We need the fixed axle for one driven wheel of a heavy deck vehicle. The wheel's gearmotor lies inside it, and the hub turns outside.

Measure outward from the steel cheek that it stands on. The cheek has a 150 mm bore and eight M12 threads on a 210 mm circle; two O-rings in it, in grooves of 159.5 to 166.5 mm and 226.5 to 233.5 mm diameter, need a flat face. A seal sleeve, bored 239.82 mm and 27 mm wide, shrinks on next to the cheek. Two taper bearings, 170 x 230 x 38, sit at 31 to 69 and 91 to 129 mm, followed by a nut M170 x 3, 26 mm wide. The gearmotor is 130 mm thick and is screwed to the end at 157 mm by six M10 on a 148 mm circle. An O-ring on it seals in the axle's bore, at 136 to 140 mm.

The wheel's middle is at 105 mm. It brings 65 kN upward, and 10 kN sideways at its tread, 200 mm below the axis. Salt water outside. Forty a year.

The gearmotor sets the 130 mm bore and the bearings set the 170 mm seat, so a 20 mm wall results. At the first bearing, 65 kN × 74 mm + 10 kN × 200 mm = 6.8 kN m over 317 cm³: 21 MPa. Strength doesn't call for 42CrMo4; I choose it so that seats and nut thread don't bruise when bearings are changed.

It is turned from hollow bar, with all seats in one chucking so that they run true. An 8 mm spigot centres it in the cheek. The 240 mm flange is 27 mm thick, fills the sleeve and covers both O-rings. A 186 mm shoulder locates the first bearing, and a groove 5 mm wide ends the nut's thread.

The M12 heads sink 13 mm into the flange, clear of the turning hub. The hardest-loaded screw sees 4 × 8.8 kN m / (8 × 0.21 m) = 21 kN. The seats, the threads, the clamped faces, also those under the M12 heads, and the outer 30 mm of the bore, where the gearmotor centres and seals, stay bare: paint would jam the nut and settle under the screws. The rest is painted.

The part in FreeCAD (millimetres):

```python
"""Spindle. z runs outward along the axle; the cheek's face, from which the brief measures, is at z = 95."""

import math
import FreeCAD as App
import Part
from FreeCAD import Vector

YOKE_Y = 75
CHEEK_T = 20
BEARING_BORE = 170
BEARING_AT = (126, 224)
SPINDLE_AT, SPINDLE_NOSE, SPINDLE_BORE, SPIGOT, SPINDLE_FLANGE, SPINDLE_PCD = YOKE_Y + CHEEK_T, 252, 130, (150, 8), (240, 27), 210
RELIEF = (165, 218, 5)
NOSE_PCD = 148
PITCH = {3: 0.5, 4: 0.7, 5: 0.8, 6: 1, 8: 1.25, 10: 1.5, 12: 1.75, 16: 2, 20: 2.5}
CLEAR = {3: 3.4, 4: 4.5, 5: 5.5, 6: 6.6, 8: 9, 10: 11, 12: 13.5, 16: 17.5, 20: 22}
HEAD = {3: 5.5, 4: 7, 5: 8.5, 6: 10, 8: 13, 10: 16, 12: 18, 16: 24, 20: 30}


def circle_of(pcd, count, start=0.0):
    return [(pcd / 2 * math.cos(a), pcd / 2 * math.sin(a)) for a in (math.radians(start + 360 * k / count) for k in range(count))]


SPINDLE_BOLTS = circle_of(SPINDLE_PCD, 8, 22.5)
NOSE_BOLTS = circle_of(NOSE_PCD, 6)


def half_section(corners):
    """Half the section of a round piece, from its (diameter, z) corners."""
    points = [Vector(d / 2, 0, z) for d, z in corners]
    return Part.Face(Part.makePolygon(points + points[:1]))


def turned(corners):
    return half_section(corners).revolve(Vector(0, 0, 0), Vector(0, 0, 1), 360)


def blind_holes(points, d, depth, core, drilled, face):
    """Tapped or reamed to depth, in a drilled hole that runs on to its point."""
    tool = turned([(0, 0), (d, 0), (d, -depth), (core, -depth), (core, -drilled), (0, -drilled - core / 2 * math.tan(math.radians(20)))])
    return [tool.translated(Vector(x, y, face)) for x, y in points]


def tapped_holes(points, d, depth, face):
    return blind_holes(points, d, depth, d - PITCH[d], depth + 3 * PITCH[d], face)


def groove(bottom, at, width, outside):
    return turned([(bottom, at), (outside + 2, at), (outside + 2, at + width), (bottom, at + width)])


SPINDLE_BACK, SPINDLE_SEAT, SPIGOT_FIT = SPINDLE_AT - SPIGOT[1], BEARING_BORE - 0.02, SPIGOT[0] - 0.05
SPINDLE_FRONT, SHOULDER_D, SPINDLE_SINK, NOSE_TAP = SPINDLE_AT + SPINDLE_FLANGE[1], 186, 13, 22
SPINDLE_REAR = [(SPIGOT_FIT - 2, SPINDLE_BACK), (SPIGOT_FIT, SPINDLE_BACK + 1), (SPIGOT_FIT, SPINDLE_AT), (SPINDLE_FLANGE[0] - 2, SPINDLE_AT), (SPINDLE_FLANGE[0], SPINDLE_AT + 1)]
SPINDLE_OUTSIDE = [(SPINDLE_FLANGE[0], SPINDLE_FRONT - 2.5), (SPINDLE_FLANGE[0] - 2, SPINDLE_FRONT), (SHOULDER_D, SPINDLE_FRONT), (SHOULDER_D, BEARING_AT[0]), (SPINDLE_SEAT, BEARING_AT[0]), (SPINDLE_SEAT, SPINDLE_NOSE - 2), (SPINDLE_SEAT - 4, SPINDLE_NOSE)]
SPINDLE_INSIDE = [(SPINDLE_BORE + 2, SPINDLE_NOSE), (SPINDLE_BORE, SPINDLE_NOSE - 3), (SPINDLE_BORE, SPINDLE_BACK)]

part = turned([*SPINDLE_REAR, *SPINDLE_OUTSIDE, *SPINDLE_INSIDE])
part = part.cut(groove(*RELIEF, BEARING_BORE))
down = Vector(0, 0, -1)
for x, y in SPINDLE_BOLTS:
    top = Vector(x, y, SPINDLE_FRONT)
    part = part.cut(Part.makeCylinder(HEAD[12] / 2 + 1, SPINDLE_SINK, top, down))
    part = part.cut(Part.makeCylinder(CLEAR[12] / 2, SPINDLE_FLANGE[1] + 1, top, down))
for hole in tapped_holes(NOSE_BOLTS, 10, NOSE_TAP, SPINDLE_NOSE):
    part = part.cut(hole)

result = part
Part.show(result)
```
